Four arms enter the body of a crop sprayer that is hosed down after every hire. Around each arm the body's opening is larger than the arm, and dirt and spray get in. Please design what closes that gap.

Take the arm's axis and the body's outer face, at its top edge, as datum. The arm is an octagon, 34 mm across flats and true within 0.3 mm, with one flat down. That flat lies 17.0 mm below the axis on a pad inside. The opening is an octagon too, 38.3 mm across flats at 12.5 mm depth and slightly wider at the face. The face reaches 28 mm above the axis and 30 mm below. It leans inward by 1° on its way down: it lies 0.5 mm behind the datum at the axis and 0.9 mm at 22 mm below it, and from there down 1.5 mm or a little more. On one arm a mast's clamp begins 16.3 mm outside the face, and your piece must keep it from sliding inward.

The arm is bolted down elsewhere, so no flight load comes here. Its inner end presses on a rubber bung that closes the floor of its socket. The piece goes on before the arm enters the body. Quantity: 4,000 a year.

Two things have to be closed: the gap in the opening and the view of it from outside. An octagonal spigot, 38.0 mm across flats and 12 mm long, fills the opening to within 0.15 mm a side. That keeps dirt out but isn't watertight under a hose; what seeps past it meets the bung. A round cap, 56 mm across, covers the mouth and just stays within the 28 mm of face above the axis. It stands out 16 mm, which leaves the mast's clamp 0.3 mm. Its back is flat and doesn't follow the face's lean, so a slit stays behind its rim, 0.5 mm at the axis's height and 1.6 mm at the lowest point. Water drains from the cap there.

The arm rests on its lower flat, so a centred bore would lift it or bind. I make the bore 34.4 mm across flats and shift it up by 0.2 mm. At the body's face its bottom is then level with the pad; the draft lowers it by 0.13 mm at the spigot's end and by 0.17 mm at the front. The play is 0.4 mm on top and 0.2 mm at each side, and the adhesive that holds the collar to the arm fills it all round. While that sets, the collar must be held up against the arm's lower flat. If it hung 0.4 mm low, the spigot, with its 0.15 mm, would bind and lift the arm off the pad.

With no flight load, a hollow shell with 2.4 mm walls is enough, open at the back and joined to the inner sleeve at its front. That draws straight out of a two-part mould that parts at the back face. PA6-GF30 stands the weather.

The part in build123d (millimetres):

```python
"""Root collar."""

import math
from functools import cache
from build123d import *

CORE_DRAFT = 0.6
INNER_AF = 34
SEAT_AF = INNER_AF + 0.4  # what takes the extrusion, which is supplied within 0.3
COLLAR_D, COLLAR_L, SPIGOT_AF, SPIGOT_L = 56, 16, 38.3, 12


def octagon(af):
    return [(af / 2 / math.cos(math.pi / 8) * math.cos(a), af / 2 / math.cos(math.pi / 8) * math.sin(a)) for a in (math.pi / 8 + k * math.pi / 4 for k in range(8))]


def level(z):
    return Plane.XY.offset(z)


def outline(points, plane=Plane.XY, r=0):
    with BuildSketch(plane) as sketch:
        Polygon(*points, align=None)
        if r:
            fillet(sketch.vertices(), r)
    return sketch.sketch


@cache
def make_root_collar():
    """The body's face is z = 0, and y is up. The arm lies on the bore's bottom flat, as on its socket's pad; the play is above it and at its sides."""
    r, wall, lift = COLLAR_D / 2, 2.4, (SEAT_AF - INNER_AF) / 2
    with BuildPart() as collar:
        revolve(outline([(0, COLLAR_L), (0, COLLAR_L - wall), (r - 5, COLLAR_L - wall), (r - wall - 0.3, COLLAR_L - 5), (r - wall, 0), (r, 0), (r - 0.3, COLLAR_L - 4), (r - 4, COLLAR_L)], Plane.XZ), Axis.Z)
        extrude(outline(octagon(SPIGOT_AF - 0.3), level(-SPIGOT_L)), SPIGOT_L + COLLAR_L - 1, taper=-CORE_DRAFT)
        extrude(outline([(x, y + lift) for x, y in octagon(SEAT_AF)]), COLLAR_L, both=True, taper=-CORE_DRAFT, mode=Mode.SUBTRACT)
    return collar.part


result = make_root_collar()
```
